A pair of steel pliers for workshop and roadside use needs a soft covering on each handle.

- The handle is flat steel, 3.2 mm thick and 16.5 mm wide, with square edges. Measure from its end, along its centreline.
- Over the last 20 mm the outer edge runs from 8.25 towards 13 mm off the centreline, and the inner edge from 8.25 towards 1 mm. The corners where they meet the end are then rounded, to 6 mm outside and 8.5 mm inside, so the outer edge reaches 11.4 mm.
- Cover at least the last 100 mm, so that a whole hand finds room.
- With the pliers shut, the bare handles are about 29 mm apart at the closest. Leave 20 mm for the fingers.
- The hand squeezes edgewise with up to 200 N and pulls along the handle with 50 N. The covering must not creep off.
- Hands are oily and wet, and water must not enter at the handle's end.
- 10,000 a year. The shop moulds plastics but has no dip-coating line.

The handle's end turns outwards by about 3 mm, so a covering formed round it is locked on. A ready-made sleeve would have to bend round that hook and could creep back. I therefore mould the grip over the primed steel, in an oil-resistant TPE of 80 Shore A.

It follows the handle's outline with 1.5 mm on every side, which makes it 19.5 x 6.2 mm outside and leaves about 26 mm for the fingers. The outer edges are rounded to 2.5 mm for the hand. This still leaves 1.1 mm of skin over the steel's square corners.

The grip covers the last 115.5 mm of steel and closes over the end, which keeps water out there. The mould parts on the plate's middle plane and fills from the end, so that the melt runs evenly along all four sides. Pins keep the long handle central meanwhile and draw back before the skin sets.

CAD program (FreeCAD, mm):

```python
"""Grip. The origin is the pliers' pivot, in the middle of the steel's thickness; +Y is the handle's outer side.

The handle's centreline starts 28 mm up Y from there and runs towards +X, turned outwards by 3.8 degrees. Its end is 182 mm along it.
"""

import FreeCAD as App
import Part
from FreeCAD import Vector

T = 3.2  # cold-rolled strip, formed annealed and then hardened to 46 HRC
HANDLE_W, HANDLE_RISE, HANDLE_ANGLE, HANDLE_L = 16.5, 28, 3.8, 182
FLARE_AT, FLARE_R, TIP_OUT, TIP_R = 162, 30, 13, 6  # back of the handle's end, which keys the grip
SWEEP_AT, SWEEP_R, HEEL_IN, HEEL_R = 162, 70, 1, 8.5  # belly of the handle's end
SKIN, SKIN_R = 1.5, 2.5
GRIP_FROM = 66.5  # along X
HANDLE = App.Placement(Vector(0, HANDLE_RISE, 0), App.Rotation(Vector(0, 0, 1), HANDLE_ANGLE))


def on_handle(along, across):
    point = HANDLE.multVec(Vector(along, across, 0))
    return point.x, point.y


def plate_corners():
    """The handle of a lever, round its end and back: x, y, radius."""
    half = HANDLE_W / 2
    return [
        (*on_handle(0, -half), 0),
        (*on_handle(SWEEP_AT, -half), SWEEP_R),
        (*on_handle(HANDLE_L, -HEEL_IN), HEEL_R),
        (*on_handle(HANDLE_L, TIP_OUT), TIP_R),
        (*on_handle(FLARE_AT, half), FLARE_R),
        (*on_handle(0, half), 0),
    ]


# The steel handle inside the grip
corners = plate_corners()
points = [Vector(x, y, -T / 2) for x, y, radius in corners]
handle = Part.Face(Part.makePolygon(points + points[:1])).extrude(Vector(0, 0, T))
for x, y, radius in corners:
    if radius:
        corner = Vector(x, y, 0)
        edge = min(handle.Edges, key=lambda e: e.CenterOfMass.distanceToPoint(corner))
        handle = handle.makeFillet(radius, [edge])

# The skin around it, open at the mouth
underside = min(handle.Faces, key=lambda f: f.CenterOfMass.z)
outline = underside.OuterWire.makeOffset2D(SKIN)
outline.translate(Vector(0, 0, -SKIN))
skin = Part.Face(outline).extrude(Vector(0, 0, T + 2 * SKIN))
beyond_mouth = Part.makeBox(HANDLE_L, 200, 200, Vector(GRIP_FROM, -100, -100))
skin = skin.common(beyond_mouth)
rims = [
    e
    for e in skin.Edges
    if abs(abs(e.CenterOfMass.z) - (T / 2 + SKIN)) < 1e-4 and e.CenterOfMass.x > GRIP_FROM + 1e-3
]
skin = skin.makeFillet(SKIN_R, rims)

result = skin.cut(handle)
Part.show(result)
```
